- Guides the rod of a small air piston, keeps the rod's O-ring in its gland, and stops the piston at the end of its upward stroke.
- Seat: 10 H7, 4.8 mm long, in an aluminium block and open from below. Datum: the shoulder at its top, where the 8.4 mm gland begins.
- Rod: 5.95 mm, stainless steel, sliding 4 mm at 130 mm/s, greased.
- The piston must stop 5.5 mm below the shoulder. It arrives with up to 220 N at 7 bar.
- Nothing else holds the bush or the O-ring from below.
- 400 a year.

Stop and shoulder fix the length at 5.5 mm, so the bush stands 0.7 mm out of its seat and the piston meets bronze, not the block. On the flat ring between the chamfers, about 35 mm², 220 N gives 6 MPa.

Phosphor bronze runs well on a stainless rod and takes the blows. I turn it from bar, with bore and outside cut in one chucking so that they stay concentric.

Since only the fit keeps bush and O-ring in, the outside is 10.03 mm, for a firm press. I turn it to s7, 10.023 to 10.038 mm: the H7 seat may be as wide as 10.015 mm, and that still leaves 0.008 mm of press. Pressing closes the bore by about 0.02 mm. Bored to 6.00, it still leaves the rod about 0.03 mm of play. Chamfers of 0.3 mm lead the bush into its seat and the rod into the bush.

CAD program (CadQuery, mm):

```python
"""Rod bush. Guides a piston rod, keeps its seal in and stops the upward stroke.

Origin: middle of the lower face, which the piston meets; the seat's shoulder is at the upper face.
"""

import cadquery as cq

LEAD = 0.3  # lead-in of holes and shafts
STEM_D = 6
ROD_BUSH_D, ROD_BUSH_L, ROD_BUSH_PRESS = 10, 5.5, 0.03  # pressing takes about 0.02 of the rod's play

result = (
    cq.Workplane("XY")
    .circle((ROD_BUSH_D + ROD_BUSH_PRESS) / 2)
    .circle(STEM_D / 2)
    .extrude(ROD_BUSH_L)
    .edges("%CIRCLE")
    .chamfer(LEAD)
)
```
